Behind the rubber skin of a wrapping robot's sliding bumper there has to be something stiff, which passes a push at any point to two guide rods. Datum: the centre of the nose arc (x rearward) and the floor (z), in mm.

- The skin's inner face is an arc of radius 304. It runs on tangentially into two straight flanks that flare out by 8.5° each and end at x 288. It is flat from z 30 to z 131, and is bonded on.
- Two rod lugs, 58 high and centred at z 79, sit against the inside of the flanks, from x −21 to x 27.
- The right flank carries a safety edge outside the skin, at z 62: M5 screws 12, 150 and 280 behind the end of the arc, and a 4 mm cable at 310.
- The robot works indoors; 600 are needed yearly.

A strip bent to the skin's own line supports the rubber all the way round, except for the lowest 15 mm and the top 16 mm of its flat face, and gives the lugs a face to be welded to. It is 3.04 mm S235, laser cut flat with its holes, then formed: one arc of 304 mm outside radius and two straight flanks. The blank is about 1.53 m long.

At 70 mm high, from z 45 to z 115, the band covers the 58 mm lugs with 5 to 7 mm to spare for the welds. It ends about 2 mm before the skin does, so the rubber stands out past the cut steel ends.

The three holes for the safety edge are 5.5 mm. The cable's hole is 9 mm, so a cable held by the rubber doesn't touch the edge of the steel. The band is blackened together with its lugs.

The part in build123d (millimetres):

```python
"""Bumper band."""

import math
from build123d import *

T3 = 3.04
CLEAR = {3: 3.4, 4: 4.5, 5: 5.5, 6: 6.6, 8: 9, 10: 11, 12: 13}  # clearance holes, ISO 273 medium, but fine for M12
BUMPER_CENTRE_X = -680
BUMPER_R = 308
BUMPER_FLARE = 8.5
BUMPER_WALL = 4
BAND_Z, BAND_HEIGHT, BAND_END_X = 45, 70, -394
EDGE_Z = 62
EDGE_SCREWS, EDGE_LEAD = (12, 150, 280), 310  # along that flank
UP = (0, 0, 1)
RIGHT = (0, 1, 0)
SIDES = (-1, 1)


def aim(at, way=UP):
    """Places a piece with its z along `way`; its x stays the product's x where it can."""
    return Location(Plane(origin=at, x_dir=(0, 1, 0) if abs(way[0]) > 0.99 else Vector(1, 0, 0) - Vector(way).normalized() * Vector(way).normalized().X, z_dir=way))


def polar(r, degrees):
    return r * math.cos(math.radians(degrees)), r * math.sin(math.radians(degrees))


def bores(d, places, way, depth):
    """Drills that start at `places` and run `depth` along `way`, as solids to subtract."""
    return [Solid.make_cylinder(d / 2, depth, Plane(origin=p, z_dir=way)) for p in places]


BAND_R = BUMPER_R - BUMPER_WALL  # outside
FLANK = Rot(0, 0, BUMPER_FLARE) * aim((0, BUMPER_R, EDGE_Z), RIGHT)  # x runs aft along the right flank, z out of it


def bumper_half(r, x):
    """Half the width at x of the bumper's line of nose radius r."""
    return r / math.cos(math.radians(BUMPER_FLARE)) + x * math.tan(math.radians(BUMPER_FLARE))


def edge_holes(lead):
    """Through facing and band, for the safety edge's screws and its lead: (diameter, place) on the flank."""
    return [(d, (FLANK * Pos(x, 0, 0)).position) for d, x in [*[(CLEAR[5], x) for x in EDGE_SCREWS], (lead, EDGE_LEAD)]]


FLANK_IN = -Plane(FLANK).z_dir

r, back = BAND_R - T3 / 2, BAND_END_X - BUMPER_CENTRE_X - T3 / 2 * math.sin(math.radians(BUMPER_FLARE))
x, y = polar(r, 90 + BUMPER_FLARE)
with BuildPart() as band:
    with BuildSketch(Plane.XY.offset(BAND_Z)):
        with BuildLine():
            ThreePointArc((x, y), (-r, 0), (x, -y))
            for s in SIDES:
                Line((x, s * y), (back, s * bumper_half(r, back)))
        trace(line_width=T3)
    extrude(amount=BAND_HEIGHT, dir=UP)
    for d, place in edge_holes(CLEAR[8]):
        add(bores(d, [place], FLANK_IN, BUMPER_WALL + 2 * T3), mode=Mode.SUBTRACT)

result = band.part
```
